- Drives a rubber track belt at 75 rpm, with up to 220 N m.
- Datum: the shaft's axis and the belt's middle plane.
- Belt: 60 mm pitch, pitch line at radius 114.6 mm, inner face 7 mm inside it, outer face 9 mm outside. Between its steel bars are windows 22 mm wide and 32 mm long.
- Guide horns leave 40 mm free in the middle.
- A hub centres the part on a 50 mm spigot. Its flange face lies 9.5 mm outboard of the middle plane, with four M10 threads on a 76 mm circle.
- The track frame's beam and outboard plate begin 139 mm ahead of the axis. Its inboard plate runs on past the axis, 25.4 mm from the middle plane, and carries the shaft's bearing; the bearing's bolt heads reach to 19 mm from the middle plane.
- Mud and grit get between belt and teeth.
- Yearly need: 60.

A pitch radius of 114.6 mm and 60 mm links give twelve teeth. The belt rests on a rim of 107.6 mm radius, and the teeth rise 18 mm above it, right through the windows, to 125.6 mm. That leaves 13 mm to the frame ahead.

The profile is flat, so it is laser-cut from plate. At 19.05 mm it has 1.5 mm of play on each side in the window, and its inboard face clears the bearing's bolt heads by 9.5 mm. At the pitch line a tooth is about 20 mm long in a 32 mm window, which leaves room for mud and a stretched belt.

Strength is no issue: if one tooth takes all 1.92 kN, its root sees under 10 MPa. Grit is, so the steel is C45 with induction-hardened teeth. The bore is turned to 50.15 mm to centre on the hub, and four 11 mm holes take the bolts.

CAD program (CadQuery, mm):

```python
"""Sprocket. Its teeth reach through the track's windows and bear on the steel bars between them."""

import math
import cadquery as cq

PLATE_19 = 19.05
CLEAR = {3: 3.4, 4: 4.5, 5: 5.5, 6: 6.6, 8: 9, 10: 11, 12: 13.5, 16: 17.5}
TRACK_PITCH = 60
SPROCKET_TEETH = 12
TRACK_IN = 7
PITCH_R = TRACK_PITCH * SPROCKET_TEETH / 2 / math.pi
WHEEL_R, TOOTH_HIGH = PITCH_R - TRACK_IN, 18
HUB_BOLT_R = 38
SPROCKET_BORE = 50.15
HUB_BOLTS = [(HUB_BOLT_R * math.cos(math.radians(a)), HUB_BOLT_R * math.sin(math.radians(a))) for a in range(45, 360, 90)]


def polar(radius, degrees):
    return radius * math.cos(math.radians(degrees)), radius * math.sin(math.radians(degrees))


points = [polar(WHEEL_R - 4, -7.5), polar(WHEEL_R + TOOTH_HIGH, -3), polar(WHEEL_R + TOOTH_HIGH, 3), polar(WHEEL_R - 4, 7.5)]
tooth = (
    cq.Workplane("XY", origin=(0, 0, -PLATE_19 / 2))
    .polyline(points).close()
    .extrude(PLATE_19)
    .edges("|Z").edges(">X").fillet(3)
)

sprocket = cq.Workplane("XY", origin=(0, 0, -PLATE_19 / 2)).circle(WHEEL_R).extrude(PLATE_19)
for k in range(SPROCKET_TEETH):
    sprocket = sprocket.union(tooth.rotate((0, 0, 0), (0, 0, 1), k * 360 / SPROCKET_TEETH))

# Roots of the teeth
sprocket = (
    sprocket.edges("|Z")
    .filter(lambda e: abs(math.hypot(e.Center().x, e.Center().y) - WHEEL_R) < 0.01)
    .fillet(2)
)

result = (
    sprocket.faces(">Z").workplane(origin=(0, 0, 0))
    .hole(SPROCKET_BORE)
    .faces(">Z").workplane(origin=(0, 0, 0))
    .pushPoints(HUB_BOLTS)
    .hole(CLEAR[10])
)
```
